- The link between shoulder and elbow of a greenhouse robot's arm; 20 a year.
- The two joint axes are parallel and 410 mm apart. Both joints enter from the same side, and their planes are level.
- Each joint fits a 72 mm bore from 2.5 to 13 mm off its plane. Six M3 screws go in from outside at 7 mm, at 42, 90 and 138° to either side of the link's length.
- A grey split ring hides each joint's screws, up to 12 mm off the plane. It grips the link's round 80 mm outside at the elbow, and turns 0.3 mm clear of it at the shoulder.
- Shoulder joint: a ring of screw heads, 71 mm across outside, reaches 21 mm deep.
- Elbow joint: a ring of screw heads, 71 mm across outside, reaches 24 mm, a 63 mm motor 41 mm, and a 46 mm board with its screws 49 mm.
- A cable with a loop 35 mm across lies inside.
- An M4 eye with a 6 mm stud screws into the back, about 24 mm beyond the shoulder's axis and 55 off its plane.
- Bending: 36 N m held, 50 at peak.
- Shop limits: no composites and no heat treatment; any casting needs walls of at least 3.5 mm.

A hollow shape with two side entries is natural for casting, and awkward to mill in one piece. I cast it in A356 over one sand core. The core is carried at both mouths, so it needs no other openings.

Each head is 80 mm across, which leaves 4 mm round the 72 mm seat. Between them the skin draws in to 48 x 58 mm. With the thinnest wall that fills, 3.5 mm, the section modulus there is about 6650 mm³. The 50 N m peak makes 7.5 MPa, which untreated A356 carries with ease. The hollow is still 41 x 51 mm, enough for the cable's loop.

The core leaves 1.6 mm of stock on each seat. I bore the shoulder's mouth 22 mm deep and the elbow's 25. Behind the seats the cast wall is drawn a little wider than the bore, so the cutter takes off only what a shifted core leaves within 0.5 mm of the screw heads. A boss inside the back gives the eye its full thread. A sand-cast skin can lie 0.5 mm or more out from the bore, and the grey rings have only 0.3 mm to turn in. So the pattern gets 2 mm of stock round each head, up to 13 mm off the plane, and I mill that to 80 mm in the same setting as the seat. The screw holes are countersunk in a jig, and the skin is painted.

CAD program (CadQuery, mm):

```python
"""Upper arm."""

import math
import cadquery as cq

UPPER_ARM_L = 410
LINK_WALL, SEAT_WALL, SEAT_STOCK = 3.5, 4, 1.6
SEAT_FROM, SEAT_TO, SEAT_SCREW_Z = 2.5, 13, 7  # from the joint's plane, the same on both sides
OUTPUT_BORED = 22  # a link is bored on past the output cap and its screws' heads
MOTOR_BORED = 25  # how deep the link on the motor's side is bored, past all that is nearly as wide as the seat
SEAT_ANGLES = (30, 78, 162, 210, 258, 342)  # in two groups, which clock the link and keep the key clear of it
GUIDE_STUD = 6
GUIDE_RIB = 7
SEAT = 36  # radius that fits the link
LINK = SEAT + SEAT_WALL

HEAD = [(40, -1, -40, -1, 40), (40, 13, -40, 13, 40), (41, 16, -39, 31, 39.5), (43, 18, -31, 49, 39), (46, 19.5, -9, 62, 38)]
HALF_ARM = HEAD + [(51, 20.5, 22, 66, 36.5), (63, 20, 53, 68, 35), (90, 17, 88, 66, 32.5), (140, 14, 140, 62, 30)]
UPPER_ARM = HALF_ARM + [(205, 13, 205, 61, 29)] + [(UPPER_ARM_L - a, b, UPPER_ARM_L - c, d, h) for a, b, c, d, h in HALF_ARM[::-1]]
SIDE_CLOCK = -30  # turns a sideways seat, so that no screw points along the link
Z = cq.Vector(0, 0, 1)


def polar(r, angle, z=0):
    return cq.Vector(r * math.cos(math.radians(angle)), r * math.sin(math.radians(angle)), z)


def turned(points, plane):
    """A profile (r, z), revolved about the plane's normal."""
    return cq.Workplane("XZ").polyline(points).close().revolve(360, (0, 0, 0), (0, 1, 0)).val().moved(plane.location)


def tapped(plane, d, m, pitch, reach):
    """A thread for a screw whose tip goes so far in."""
    depth, tap_depth = reach + 3.2 * pitch, reach + 1.6 * pitch
    return turned([(0, 1), (m / 2, 1), (m / 2, -tap_depth), (d / 2, -tap_depth), (d / 2, -depth), (0, -depth - 0.3 * d)], plane)


def countersunk(plane, d, head, depth, below=0.1):
    """A clearance hole whose ISO 10642 head lies so far below the face."""
    r, sink = d / 2, head / 2 + below
    return turned([(0, 1), (sink + 1, 1), (r, r - sink), (r, -depth), (0, -depth - 0.3 * d)], plane)


def spread(rows, count, skip=0):
    """Rows at even steps, on curves that pass through the given ones and never overshoot them; skip leaves out so many spans at each end."""
    steps = [max(math.dist(a[:2], b[:2]), math.dist(a[2:4], b[2:4])) for a, b in zip(rows, rows[1:])]
    rates = [[(v - u) / h for u, v in zip(a, b)] for a, b, h in zip(rows, rows[1:], steps)]
    slopes = [rates[0], *([2 * p * q / (p + q) if p * q > 0 else 0 for p, q in zip(a, b)] for a, b in zip(rates, rates[1:])), rates[-1]]
    out = []
    for i in range(count):
        s, k = sum(steps[:skip]) + i * sum(steps[skip:len(steps) - skip]) / (count - 1), 0
        while k < len(steps) - 1 and s > steps[k]:
            s, k = s - steps[k], k + 1
        t, h = s / steps[k], steps[k]
        out.append([(1 + 2 * t) * (1 - t) ** 2 * a + t * (1 - t) ** 2 * h * p + t * t * (3 - 2 * t) * b + t * t * (t - 1) * h * q
                    for a, b, p, q in zip(rows[k], rows[k + 1], slopes[k], slopes[k + 1])])
    return out


def mouth(x, clock):
    """A joint's plane, with z into the link."""
    c = math.radians(clock)
    return cq.Plane(origin=(x, 0, 0), xDir=(math.sin(c), 0, math.cos(c)), normal=(0, 1, 0))


LOFT_RUN = 41  # a longer link is lofted in halves
SECTIONS = 2 * LOFT_RUN + 1
MOUTHS = [mouth(0, SIDE_CLOCK), mouth(UPPER_ARM_L, -SIDE_CLOCK)]
RIBS = spread(UPPER_ARM, SECTIONS, 1)


def skin(arches):
    """The curved face over a run of arches."""
    loft = cq.Solid.makeLoft([cq.Wire.assembleEdges([arch]) for arch in arches])
    return next(face for face in loft.Faces() if face.geomType() != "PLANE")


def link_body(wall=0):
    """The link's solid form, so far inside its skin: half ellipses over the ribs, lofted and mirrored. Both ends are plain cylinders."""
    arches = []
    ribs = [UPPER_ARM[0], *RIBS, UPPER_ARM[-1]]
    for k, rib in enumerate(ribs):
        before, after = ribs[:2] if k < 2 else ribs[-2:] if k >= len(ribs) - 2 else (ribs[k - 1], ribs[k + 1])
        inward = [Z.cross((cq.Vector(*after[i:i + 2]) - cq.Vector(*before[i:i + 2])).normalized()) * wall for i in (0, 2)]
        a, b = cq.Vector(*rib[:2]) + inward[0], cq.Vector(*rib[2:4]) - inward[1]
        half, rise, step = (b - a) * 0.5, Z * (rib[4] - wall), math.pi / 8
        points = [a + half * (1 + math.cos(i * step)) + rise * math.sin(i * step) for i in range(9)]
        arches.append(cq.Edge.makeSpline(points, tangents=[rise * step, rise * -step], parameters=list(range(9)), scale=False))
    runs = [arches[:2], *(arches[1:-1][k:k + LOFT_RUN + 1] for k in range(0, len(arches) - 3, LOFT_RUN)), arches[-2:]]
    tops = [skin(run) for run in runs]
    lids = [cq.Face.makeFromWires(cq.Wire.assembleEdges([arch, arch.mirror("XY")])) for arch in (arches[0], arches[-1])]
    return cq.Solid.makeSolid(cq.Shell.makeShell([*tops, *(top.mirror("XY") for top in tops), *lids]))


def guide_place():
    """On the back of the upper arm's first head, with z outward."""
    before, point, after = (cq.Vector(*rib[2:4]) for rib in RIBS[GUIDE_RIB - 1:GUIDE_RIB + 2])
    return cq.Plane(origin=point, xDir=Z, normal=Z.cross(after - before))


def core_print():
    """Carries the sand core at a mouth, and leaves stock on the seat."""
    r = SEAT - SEAT_STOCK
    return [(0, -22), (r - 1, -21), (r, -4), (r, 6), (0, 6)]


def link_room():
    """The hollow, as the sand core leaves it."""
    room = cq.Workplane(obj=link_body(LINK_WALL))
    r = SEAT - SEAT_STOCK
    for plane in MOUTHS:
        room = room.cut(turned([(0, -9), (SEAT + 3, -9), (SEAT + 3, SEAT_TO), (r, SEAT_TO - 2.3), (r, 4), (0, 4)], plane))
        room = room.union(turned(core_print(), plane))
    # a boss for the lead guide's thread
    return room.cut(turned([(0, -GUIDE_STUD), (4.5, -GUIDE_STUD), (7, 0), (0, 0)], guide_place()))


def seat_screw_holes(plane, turn):
    """The countersunk holes of one seat; the heads lie under the round skin all round."""
    holes = []
    for t in SEAT_ANGLES:
        at = plane.toWorldCoords(polar(LINK, turn * t, SEAT_SCREW_Z))
        outward = at - plane.toWorldCoords((0, 0, SEAT_SCREW_Z))
        holes.append(countersunk(cq.Plane(origin=at, normal=outward), 3.4, 6.72, SEAT_WALL + 1, 0.4))
    return holes


piece = cq.Workplane(obj=link_body()).cut(link_room())

for plane, depth in zip(MOUTHS, (OUTPUT_BORED, MOTOR_BORED)):
    seat = [(0, -9), (LINK + 2, -9), (LINK + 2, SEAT_FROM), (SEAT + 0.4, SEAT_FROM), (SEAT, SEAT_FROM + 0.4), (SEAT, depth), (0, depth)]
    piece = piece.cut(turned(seat, plane))

root, tip = MOUTHS
for hole in seat_screw_holes(root, 1) + seat_screw_holes(tip, -1) + [tapped(guide_place(), 3.3, 4, 0.7, GUIDE_STUD + 0.3)]:
    piece = piece.cut(hole)

result = piece
```
